- Holds the inner ring of a ball bearing on a bronze sleeve, and must not work loose. A slowly turning rotor hangs on this bearing.
- Datum: the bearing's lower face. Below it the sleeve has a thread M40 × 1, 8 mm long, and nothing may reach past its end.
- The bearing's inner ring is 40 inside and 45 outside. The turning outer ring starts just beyond and must not be touched.
- The rotor's bore, 53 mm, surrounds the space. A tool can come only from below.
- Load: 120 N downward.
- Ultra-high vacuum at up to 200 °C, so no adhesive, grease or plastic insert.
- 16 a year, for 8 machines.

Friction between two nuts is the lock that needs no adhesive. The 8 mm of thread is therefore shared by two equal nuts of 4 mm, jammed against each other.

- The first millimetre is only 44 across, so the nut bears on the inner ring and clears the outer one. The rest is 49, which leaves 2 mm to the rotor's bore all round.
- Four notches, cut with a 5 mm cutter on a 50 circle, open through the rim. They are 2 mm deep from the lower face, where a pin socket can reach them on the lower nut only. That nut covers the upper one's notches, so as drawn the upper nut can't be held while the two are jammed, and the lock is not sure. Before they are made, the lower nut of each pair must be changed: 44 across over its whole height, with four slots, 5 mm wide and 2 mm deep, right across its lower face in place of the notches. A pin socket 45 inside and 52 outside then holds the upper nut, while a second socket inside it tightens the lower.
- The 120 N is small: spread over half of one nut's thread cylinder, π × 40 × 4 / 2 = 251 mm², it gives 0.5 MPa.

The nut is 316L, turned and threaded on the bar; the notches are milled. Steel on the sleeve's bronze is unlikely to seize, even dry.

CAD program (build123d, mm):

```python
"""Ring nut."""

from build123d import *

BEARING = (40, 52, 7)
RING_NUT_T = 4
NOTCH_D = 5
NOTCH_CIRCLE = 50
ADD = Mode.ADD
CUT = Mode.SUBTRACT
HERE = Location()


def spots(at):
    """One place or a list of them, as locations."""
    return [p if isinstance(p, Location) else Pos(*p) for p in (at if isinstance(at, list) else [at])]


def circle_of(d, count):
    """A bolt circle whose holes straddle the x axis."""
    return [Rot(0, 0, (k + 0.5) * 360 / count) * Pos(d / 2, 0) for k in range(count)]


def rod(d, z0, z1, at=HERE, mode=ADD):
    with Locations(*[p * Pos(0, 0, (z0 + z1) / 2) for p in spots(at)]):
        Cylinder(d / 2, abs(z1 - z0), mode=mode)


def bore(d, z0, z1, at=HERE):
    rod(d, z0, z1, at, CUT)


with BuildPart() as nut:
    rod(BEARING[0] + 9, -RING_NUT_T, -1)
    rod(BEARING[0] + 4, -1, 0)
    bore(BEARING[0], -RING_NUT_T, 0)
    bore(NOTCH_D, -RING_NUT_T, -RING_NUT_T / 2, circle_of(NOTCH_CIRCLE, 4))  # for a pin socket

result = nut.part
```
